Please design the long beam of a street sweeper's frame. Each machine has one on either side, so we need 300 a year. Take the front end of its inner face as the datum, with y running rearward.

Five cross members, 40 wide and 60 high, butt against the inner face at y 20, 240, 460, 720 and 1025. A 3 mm deck lies on top, level with their upper faces. A plate on the inner face needs support back to y 1540. The rear wheel's bracket sits at y 1350, on a face 40 mm outboard of the inner one.

The deck's front corner is cut off along a line from 64 inboard and 60 ahead of the datum to 120 outboard and 100 behind it. The rear corner mirrors this about y 770. Nothing may stick out past the deck. The worst load is 2.8 kN midway between supports at y 350 and 1350, doubled over bumps. It lives outdoors.

The neighbours ask for a beam 40 wide and 60 high with flat faces to weld on, so I take S235 box tube and saw it to length.

The wall is the real choice. 2.8 kN in the middle of a 1 m span gives 700 N m. With a 3 mm wall and its rounded corners the section modulus is about 8800 mm³, so the stress is 80 MPa, and 160 over a bump. A 2 mm wall would reach 228 MPa there, too close to the steel's 235.

The inner side is 1540 long, to carry the plate right to its end. A square end would push its outer corner about 30 mm past the cut-off corner of the deck. Both ends are therefore mitred at 45°, which leaves 1460 on the outer side and keeps the tube under the deck. Powder coat protects the outside.

The part in FreeCAD (millimetres):

```python
"""Rail. The origin is the middle of the tube, z up. The inner face is at x -20; its front end, the brief's datum, is at y -770."""

import FreeCAD as App
import Part
from FreeCAD import Vector

MID_Y = 870  # the rail's middle; this and RAIL_Y0 are measured from the machine's nose
RAIL_W, RAIL_H, RAIL_WALL, TUBE_R = 40, 60, 3, 4
RAIL_Y0 = 100


def rounded_bar(w, h, r, length):
    """A bar along y, centred on the origin, with its long edges rounded."""
    bar = Part.makeBox(w, length, h, Vector(-w / 2, -length / 2, -h / 2))
    return bar.makeFillet(r, [e for e in bar.Edges if abs(e.Length - length) < 1e-6])


def box_tube(w, h, wall, length):
    return rounded_bar(w, h, TUBE_R, length).cut(rounded_bar(w - 2 * wall, h - 2 * wall, TUBE_R - wall, length))


half, w = MID_Y - RAIL_Y0, RAIL_W / 2

# The tube is 1 mm too long at each end; the mitres trim it to length
tube = box_tube(RAIL_W, RAIL_H, RAIL_WALL, 2 * (half + 1))
corners = [(-w - 1, -half - 1), (w + 1, RAIL_W + 1 - half), (w + 1, half - RAIL_W - 1), (-w - 1, half + 1)]
outline = Part.makePolygon([Vector(x, y, -RAIL_H) for x, y in corners + corners[:1]])
mitres = Part.Face(outline).extrude(Vector(0, 0, 2 * RAIL_H))

result = tube.common(mitres)
Part.show(result)
```
